The tyres of a site robot throw mud into the space between its flat hull lid and its plastic shell. A barrier is needed along each side, which also holds the shell's flank. Datum: the lid's top face in the middle of the robot, x outward, y along.

- The lid has M5 studs at x = 128, y = −148, 0 and 148, and its edge is at x = 148.
- Brackets stand on the lid out to x = 142, at y = −125 to −75, 65 to 115 and 180 to 230.
- The shell's inner face leans inward by 17 degrees, from x = 169.2 at z = 33 to x = 157 at z = 73. It reaches that low only from about y = −45 to 45. Over the wheels the shell turns outward, and the leaning face starts higher: at about z = 59 at y = 90, z = 55 at y = 250, and z = 67 at y = −250.
- One M5 screw comes through the shell, square to that face, and leaves it at y = 0, z = 49. Only its outside can be reached.
- The barrier covers y = −250 to 250.
- Water that gets onto the lid must run off. 300 a year.

The barrier is a 500 mm wall of 1.52 mm sheet, since it keeps mud out and carries little. From x = 146, just inside the lid's edge, it leans outward to meet the line of the shell's face at z = 33. There a knee turns it back to the shell's 17 degrees, and near the middle, where the screw is, its upper flange lies flat against the plastic for some 40 mm. Over the wheels less of it touches: 15 mm at y = 90, 19 mm at y = 250 and, at the least, 6 mm at y = −250, which still closes the gap.

A foot along the whole length would run into the brackets and dam up the water. So it stands on three tabs, 40 mm wide, one at each stud, which fit between the brackets with 3 mm at the tightest place. Between them the wall ends 2 mm above the lid, and water drains out under it.

The shell's screw can't be held from behind, so the flange has a hole for a clinched M5 nut. The sheet is 5052, laser cut, bent at the knee and then across the tabs, and powder coated against the mud. Turned half round, it fits the other side.

The part in CadQuery (millimetres):

```python
"""Shell stay. The wheel arches' inner wall, which keeps the tyres' mud off the lid. It stands on three tabs, and water drains under it between them. Here z = 0 is the ground, 325 mm below the lid's top face."""

import math
import cadquery as cq


def sin(angle):
    return math.sin(math.radians(angle))


def cos(angle):
    return math.cos(math.radians(angle))


def tan(angle):
    return math.tan(math.radians(angle))


LEAF = 0.76
FOIL = 1.52
THIN = 2.28
PLATE = 3.04
THICK = 7.94
BEND_R = {LEAF: 3.2, FOIL: 1.6, THIN: 2.5, PLATE: 4}
GASKET_SET = 2
CLEAR = {3: 3.4, 4: 4.5, 5: 5.5, 6: 6.6, 8: 9, 10: 11}
PRESS_NUT = {4: (5.4, 7.9, 2), 5: (6.4, 8.7, 2), 6: (8.7, 11, 4), 8: (10.5, 12.7, 5.5)}  # shank, body, height
HULL_TOP = 312
FRAME_TOP = HULL_TOP + THICK
LID_Z = FRAME_TOP + GASKET_SET
LID_TOP = LID_Z + PLATE
SHELL_T = 3.5
BROW_Z = 436
HUMP_X, HUMP_DRAFT = 149, 17
SIDE_SCREW_Z = 375
BRIDGE_HOLE_X = 128
STAY_L, STAY_FOOT_X, STAY_KNEE_Z, STAY_TOP_Z, STAY_TAB_W, STAY_TABS = 500, (116, 146), 358, 398, 40, (-148, 0, 148)


def folded(line, t):
    """Section of a bent sheet: one face follows the line, and the metal lies to its left."""
    radius, line = BEND_R[t], [cq.Vector(p) for p in line]
    lefts = [cq.Vector(a.y - b.y, b.x - a.x).normalized() for a, b in zip(line, line[1:])]
    pairs = list(zip(lefts[:1] + lefts, lefts + lefts[-1:]))
    other = [p + (a + b) * (t / (1 + a.dot(b))) for p, (a, b) in zip(line, pairs)]
    section = cq.Sketch().polygon([*line, *other[::-1], line[0]])
    for p, q, (a, b) in list(zip(line, other, pairs))[1:-1]:
        outer, inner = (p, q) if a.cross(b).z > 0 else (q, p)
        section.reset().vertices(cq.NearestToPointSelector(outer.toTuple())).fillet(radius + t)
        section.reset().vertices(cq.NearestToPointSelector(inner.toTuple())).fillet(radius)
    return section.reset()


def flank_x(z, inset=0):
    return HUMP_X + (BROW_Z - z) * tan(HUMP_DRAFT) - inset / cos(HUMP_DRAFT)


FLANK = cq.Plane(
    origin=(flank_x(SIDE_SCREW_Z), 0, SIDE_SCREW_Z),
    xDir=(0, 1, 0),
    normal=(cos(HUMP_DRAFT), 0, sin(HUMP_DRAFT)),
)

heel, knee = cq.Vector(STAY_FOOT_X[1], LID_TOP), cq.Vector(flank_x(STAY_KNEE_Z, SHELL_T), STAY_KNEE_Z)
line = [(STAY_FOOT_X[0], LID_TOP), heel, knee, (flank_x(STAY_TOP_Z, SHELL_T), STAY_TOP_Z)]

stay = (
    cq.Workplane("XZ")
    .placeSketch(folded([heel + (knee - heel).normalized() * 2.5, *line[2:]], FOIL))
    .extrude(STAY_L / 2, both=True)
)
for y in STAY_TABS:
    tab = cq.Workplane("XZ", origin=(0, y, 0)).placeSketch(folded(line, FOIL)).extrude(STAY_TAB_W / 2, both=True)
    stay = stay.union(tab)

stay = stay.cut(
    cq.Workplane("XY", origin=(0, 0, LID_TOP))
    .pushPoints([(BRIDGE_HOLE_X, y) for y in STAY_TABS])
    .circle(CLEAR[5] / 2)
    .extrude(2 * FOIL, both=True)
)
stay = stay.cut(cq.Workplane(FLANK).circle(PRESS_NUT[5][0] / 2).extrude(10, both=True))

result = stay
```
